This cover closes the outer side of a rotary table's tilt housing. It keeps coolant and chips off a clamp cover and the shaft end in its middle.

Datum: the shaft's axis on the housing's flat side face.

- The face reaches 93 mm behind the axis, 91.5 mm in front of it, 91.5 mm above it and 125 mm below it. Its front top corner is bevelled by 37 mm.
- The clamp cover is round, 174 mm in diameter, and stands 8 mm out of the face. The shaft turns inside it and must not be touched.
- Four M6 threads lie on a 95 mm radius at 45, 135, 225 and 315 degrees.
- Nothing may stick out more than 20 mm from the face, and screw heads must not catch chips or hands.
- The unit is lifted by crane, so weight counts.
- Needed: 300 a year.

The cover is milled from 12 mm 6061 aluminium plate and powder coated. It weighs about 171 cm³ × 2.7 = 0.46 kg; steel would weigh three times as much.

Its outline is 183 × 183 mm and follows the 37 mm bevel of the housing's front corner; the rear top corner is cut by 8 mm. The top corners are rounded by 10 mm.

A round pocket, 176 mm across and 9 mm deep, clears the clamp cover by 1 mm all round and 1 mm in depth. It leaves a 3 mm skin, enough for a cover that carries no working load. The corners keep the full 12 mm, so the M6 heads sink into counterbores 6.5 mm deep and lie below the surface. The counterbores start 1.5 mm outside the pocket's wall, so the screws clamp on solid metal.

The cover is set on liquid gasket, all round the pocket, to keep coolant out. The rim that it seals on is 3.5 mm wide at its narrowest.

The part in FreeCAD (millimetres):

```python
"""Side cover."""

import math
import FreeCAD as App
import Part
from FreeCAD import Vector


def polar(r, angles):
    return [(r * math.cos(math.radians(a)), r * math.sin(math.radians(a))) for a in angles]


HOUSING_HALF = 93
HOUSING_CORNER = 38
SIDE_COVER = 12
SIDE_HALF, SIDE_POCKET = HOUSING_HALF - 1.5, (176, 0, 9)
CORNERS = range(45, 360, 90)
SIDE_COVER_HOLES = polar(95, CORNERS)
d, sink = 6.6, (11, 6.5)


def upright(half, height, corner, foot):
    """The cover's outline, with its top corners cut."""
    points = [(-half, foot), (half, foot), (half, height - corner[1]), (half - corner[1], height), (corner[0] - half, height), (-half, height - corner[0])]
    return Part.Face(Part.makePolygon([Vector(x, y, 0) for x, y in points + points[:1]]))


cover = upright(SIDE_HALF, SIDE_HALF, (8, HOUSING_CORNER - 1), -SIDE_HALF).extrude(Vector(0, 0, SIDE_COVER))

# Upright edges of the cut top corners
edges = [e for e in cover.Edges if abs(e.CenterOfMass.z - SIDE_COVER / 2) < 0.01 and e.CenterOfMass.y > 0]
cover = cover.makeFillet(10, edges)

pocket_d, a, b = SIDE_POCKET
tools = [Part.makeCylinder(pocket_d / 2, b - a, Vector(0, 0, a))]
for x, y in SIDE_COVER_HOLES:
    tools.append(Part.makeCylinder(d / 2, SIDE_COVER, Vector(x, y, 0)))
    tools.append(Part.makeCylinder(sink[0] / 2, sink[1], Vector(x, y, SIDE_COVER - sink[1])))

result = cover.cut(tools).removeSplitter()
Part.show(result)
```
